We need the moving part that joins two parallel slides of a plate sampler and carries the cross slide. Datum: the left slide's block, centre of its top face; x to the right, y backward.

Below: two blocks, at x = 0 and 265, each taking four M3 screws at ±12.5 in x and ±10 in y.

Above, along y = 0: a rail with M3 screws at x = 65, 105, 145 and 185; its motor mount and end block, 62 mm across, with M4 screws at x = 200 and 50, y = ±26.5; a sensor's M3 screw at (185, 21). Two 19 mm cable anchors centred at (-5, 63) and (135, 64) have M3 screws at (1.3, 63) and (135, 70.3).

It travels 162 mm in y, through an opening from x = -32 to 287. Lift, deck and samples press down with about 50 N, anywhere between the slides and some 100 mm forward of y = 0. The tips above need the deck steady to a few tenths of a millimetre. Spilt buffer is possible. 400 a year.

Everything mounts on two parallel faces, so a flat plate does the job: 301 × 110 mm, laser-cut from 4.76 mm steel, drilled and tapped in a jig, then zinc plated against spilt buffer.

Stiffness decides the material. With 50 N at the middle of the 265 mm span, the plate sags by 50 × 265³ / (48 × 210,000 × 989) = 0.09 mm. The load's 100 mm overhang also twists the plate, by 2,500 × 132 / (80,000 × 3,955) = 0.001 rad, or 0.1 mm at the load. Aluminium of the same thickness would give three times as much. The thickness also holds almost seven turns of an M4 thread, so the cross slide needs no nuts underneath.

The plate reaches 35 mm forward of the rail, enough for the 62 mm feet of mount and end block. It reaches 75 mm backward to carry the cable anchors. Its ends stand 18 mm outside the block centres, which leaves 4 mm to the opening on the right and 14 mm on the left.

The eight block screws pass through 3.4 mm holes, whose play lets the second slide settle parallel to the first.

CAD program (CadQuery, mm):

```python
"""Bridge. The brief's datum lies at (0, BRIDGE_Y, BRIDGE_Z) here, that is (0, 222, 130); the axes point the same way."""

import cadquery as cq

PLATE = 4.76  # stock thickness
FLOOR = 72
DECK_X = 172
CARRIAGE = 42
BLOCK_TOP = 58
HOME = 2
TRAVEL = 98
RIDE = HOME + CARRIAGE / 2
BRIDGE_Y, BRIDGE_Z, IDLER_X = 222, FLOOR + BLOCK_TOP, 265
AXIS_X = DECK_X + RIDE  # the X axis starts here and runs to the left

RIDER_HOLES = [(x + dx, BRIDGE_Y + dy) for x in (0, IDLER_X) for dx in (-12.5, 12.5) for dy in (-10, 10)]
RAIL_COUNT = (CARRIAGE + TRAVEL - 12) // 40 + 1
RAIL_HOLES = [(AXIS_X - (CARRIAGE + TRAVEL) / 2 + 40 * (i - (RAIL_COUNT - 1) / 2), BRIDGE_Y) for i in range(RAIL_COUNT)]
SENSOR_HOLE = [(AXIS_X - 10, BRIDGE_Y + 21)]
ANCHORS = [(-5 + 6.3, 285), (135, 286 + 6.3)]  # the mounts of the travelling loops are also screwed down
EAR_HOLES = [(x + 5, BRIDGE_Y + dy) for x in (AXIS_X, AXIS_X - (CARRIAGE + TRAVEL + 10)) for dy in (-26.5, 26.5)]

bridge = (
    cq.Workplane("XY", origin=(-18, BRIDGE_Y - 35, BRIDGE_Z))
    .box(IDLER_X + 36, 110, PLATE, centered=False)
    .edges("|Z").fillet(4)
    .faces(">Z").workplane(origin=(0, 0, 0))
    .pushPoints(RIDER_HOLES).hole(3.4)
    .faces(">Z").workplane(origin=(0, 0, 0))
    .pushPoints(RAIL_HOLES + SENSOR_HOLE + ANCHORS).hole(3)
    .faces(">Z").workplane(origin=(0, 0, 0))
    .pushPoints(EAR_HOLES).hole(4)
)

result = bridge
```
